A wearer without fingers drives a prosthetic hand with the stump, and this part is the layer between the skin and the rigid hand shell. The stump is cast for each wearer. The reference one is 53 x 35 mm at the wrist and ends 39 mm beyond the wrist axis, with a 3 mm conductive pad before its end. The shell leaves 1.85 mm round the cast. In its end wall, 2.6 mm toward the thumb and 2.8 mm toward the palm from the wrist axis's centre, is an M3 thread that must connect electrically to the pad. A bronze leaf, 0.3 mm thick, runs from the index finger's knuckle to this thread, between the end wall and this part. The wrist bends 42° toward the palm and 8° back, with up to 7 N m, and its bones stand out on both sides at the axis. Sweat is constant, the skin must not be rubbed, and 300 different ones are made a year.

Since no two are alike, the wearer's own cast serves as the tool. A sheet of LDPE is drawn hot over it and the plaster is broken out afterwards. The material is soft at an edge and doesn't take up sweat. The 1.6 mm wall stays inside the 1.85 mm that the shell allows, with 0.25 mm of play, and the form narrows toward its end, so it slides into the shell.

The rim is trimmed at 20°. It reaches about 7.5 mm behind the wrist axis on the back of the hand, but stops about 6 mm ahead of it on the palm side, where the wrist folds. A relief of 8 mm radius on each side clears the wrist bones.

One countersunk M3 screw holds the socket at the thread in the end wall. Its head lies flush inside, where the pad covers it and takes up the contact, so no metal presses on the stump.

The model, in CadQuery:

```python
"""Inner socket."""

from math import cos, radians, sin
import cadquery as cq

LONG, SHORT = 39, 35  # knuckle to middle joint
DIGITS = {  # knuckle centre, fan, pitch, roll, length
    "thumb": ((33, -19, -44.5), -3, 74, 170, LONG),
    "index": ((71.5, -30, 0.5), 0, -4.5, 6, LONG),
    "middle": ((78, -10.5, 4.5), 3, -4, 1, LONG),
    "ring": ((72, 9, 6.5), 7, 0.3, 1, LONG),
    "little": ((64.5, 28, 4.5), 11, 3.3, 2, SHORT),
}
FORK_W = 6
TANG_Y = -5
FINGER_TANG = (-21, -15)  # its end and its screw
SOCKET_ROWS = [  # the outside, formed on the stump's cast
    (-8, -28.5, 28.5, -18.15, 21.05, 2.3),
    (-1, -28.15, 28.15, -17.8, 20.7, 2.3),
    (6, -27.85, 27.85, -17.45, 20.3, 2.3),
    (13, -27.55, 27.55, -17.05, 19.95, 2.3),
    (20, -27.25, 27.25, -16.65, 19.5, 2.3),
    (27, -26.85, 26.8, -16.1, 18.8, 2.3),
    (34, -26, 25.7, -14.9, 17.2, 2.3),
    (40, -23.4, 22.8, -12.7, 14.2, 2.3),
    (43.7, -18.5, 17.5, -9.5, 9.5, 2.3),
]
SOCKET_WALL, SOCKET_TRIM, SOCKET_RELIEF = 1.6, 20, 16
LEAF_T = 0.3
LEAF_RUN = 24
END_WALL = SOCKET_ROWS[-1][0] + LEAF_T
EAR_FACE = 36


def spot(frame, *point):
    return (frame * cq.Location(point)).toTuple()[0]


def turn(axis, angle):
    return cq.Location((0, 0, 0), axis, angle)


def oval(x, y0, y1, z0, z1, n):
    """A section across x. n: 2 is an ellipse, 4 nearly square."""
    points = []
    for k in range(24):
        u, v = cos(radians(15 * k - 60)), sin(radians(15 * k - 60))
        size = (abs(u) ** n + abs(v) ** n) ** (1 / n)
        points.append(cq.Vector(x, (y0 + y1 + u / size * (y1 - y0)) / 2, (z0 + z1 + v / size * (z1 - z0)) / 2))
    edge = cq.Edge.makeSpline(points, periodic=True, parameters=[float(k) for k in range(25)])
    return cq.Wire.assembleEdges([edge])


def body(rows):
    return cq.Solid.makeLoft([oval(*row) for row in rows])


at, fan, pitch, roll, _ = DIGITS["index"]
SEAT = cq.Location(at) * turn((0, 0, 1), fan) * turn((0, 1, 0), pitch) * turn((1, 0, 0), roll + 90)
_, TOUCH_Y, TOUCH_Z = spot(SEAT, FINGER_TANG[1], TANG_Y, -FORK_W / 2)
LEAF = cq.Location((END_WALL, TOUCH_Y, TOUCH_Z)) * turn((1, 0, 0), roll)


def stump_cast():
    """The socket's inside, run on past its rim."""
    walls = [(3, SOCKET_WALL - 0.15), (1.5, SOCKET_WALL - 0.07), *[(0.2, SOCKET_WALL)] * 4, (0.4, 1.55), (1, 1.3), (SOCKET_WALL, 0.6)]  # along, across
    return body([(x - back, y0 + side, y1 - side, z0 + side, z1 - side, n) for (x, y0, y1, z0, z1, n), (back, side) in zip(SOCKET_ROWS, walls)])


tilt = radians(90 - SOCKET_TRIM)
trim_plane = cq.Plane(origin=(0, 0, 0), xDir=(cos(tilt), 0, -sin(tilt)), normal=(sin(tilt), 0, cos(tilt)))
trim = cq.Workplane(trim_plane).rect(100, 100).extrude(-50)

# the screw's head lies flush
head = spot(LEAF, -LEAF_T - SOCKET_WALL, LEAF_RUN, 0)
countersink = cq.Solid.makeCone(3.36, 1.36, 2, pnt=cq.Vector(*head), dir=cq.Vector(1, 0, 0))

# reliefs over both wrist bones
reliefs = cq.Workplane("XZ").circle(SOCKET_RELIEF / 2).extrude(EAR_FACE, both=True)

result = (
    cq.Workplane(obj=body(SOCKET_ROWS))
    .cut(cq.Workplane(obj=stump_cast()))
    .cut(trim)
    .cut(cq.Workplane(obj=countersink))
    .cut(reliefs)
)
```
